- Two ball-screw stages of a laser scriber each need a cap that clamps the outer rings of the screw's paired bearings and carries the slider's end buffer.
- Datum: the housing's face and the screw's axis.
- Bearings: 26 mm outside; their front face lies 2 mm inside the housing, in a 26 mm bore. The pair may be up to 0.5 mm short. Only the outer ring may be touched.
- Housing: four M3 threads, 35 x 22 mm.
- A 14 mm collar turns with the screw and stands 3 mm out of the housing; the 12 mm screw follows.
- Buffer: a glued ring, 30 mm outside, 16 mm bore, 7 mm thick, with its free face 12 mm out from the housing.
- Room: 25 mm to each side of the axis, 18 mm above and 23 mm below.
- Thrust on the cap: 1,074 N at the stronger motor's peak.
- 240 a year.

The cap has to press on the bearings and never on the housing. Its 25.9 mm spigot reaches the outer ring while the flange still stands 1 mm off the housing's face. With a pair 0.5 mm short, half of that gap is left, so the screws always clamp the bearings.

- The spigot's end is relieved 1 mm deep to 22 mm diameter, which keeps it off the inner ring. The remaining rim sees 1,074 / (π/4 x (25.9² - 22²)) = 7.3 MPa.
- A 16 mm bore leaves 1 mm round the turning collar.
- The flange is 44 x 34 x 5 mm. A recess in its front, 30.2 mm wide and 1 mm deep, centres the buffer.
- Four M3 screws share the thrust: 1,074 / 4 / 5.03 mm² = 53 MPa.

It is milled from 6061 flat bar, with spigot, bore and flange in one set-up so that they run true, then tumbled and anodised. One size fits both stages.

CAD program (FreeCAD, mm):

```python
"""Bearing cap. Its spigot clamps the outer rings of the paired bearings.

The screw's axis is z, pointing into the housing; z = 0 is the flange's front, 6 mm out from the housing's face.
"""

import FreeCAD as App
import Part
from FreeCAD import Vector

DOWN = Vector(0, 0, -1)
SIDES = (1, -1)
CLEAR = {3: 3.4, 4: 4.5, 5: 5.5, 6: 6.6, 8: 9}
SHOULDER_X = -3
FIXED_D = 26
COLLAR_L = 5
FIXED_X = SHOULDER_X + COLLAR_L
SHOULDER_D = 22
CAP, CAP_R, CAP_T, CAP_GAP, CAP_HOLES = (44, 34), 3, 6, 1, (35, 22)  # the gap stays open over a pair of bearings that is 0.5 short
CAP_SPIGOT, CAP_BORE, CAP_RELIEF = FIXED_D - 0.1, 16, 1
BUFFER_SEAT = 1
BUFFER_RECESS = 30.2


def grid(size):
    """The four corners of a rectangular pattern."""
    return [Vector(a * size[0] / 2, b * size[1] / 2, 0) for a in SIDES for b in SIDES]


def slab(w, h, r, t):
    """A plate with round corners."""
    plate = Part.makeBox(w, h, t, Vector(-w / 2, -h / 2, 0))
    return plate.makeFillet(r, [e for e in plate.Edges if e.BoundBox.ZLength > t / 2])


cap = slab(*CAP, CAP_R, CAP_T - CAP_GAP)
cap = cap.fuse(Part.makeCylinder(CAP_SPIGOT / 2, CAP_T + FIXED_X)).removeSplitter()

holes = [
    Part.makeCylinder(CAP_BORE / 2, CAP_T + FIXED_X),
    Part.makeCylinder(SHOULDER_D / 2, CAP_RELIEF, Vector(0, 0, CAP_T + FIXED_X), DOWN),
    Part.makeCylinder(BUFFER_RECESS / 2, BUFFER_SEAT),
]
holes += [Part.makeCylinder(CLEAR[3] / 2, CAP_T, p) for p in grid(CAP_HOLES)]
for hole in holes:
    cap = cap.cut(hole)

result = cap.removeSplitter()
Part.show(result)
```
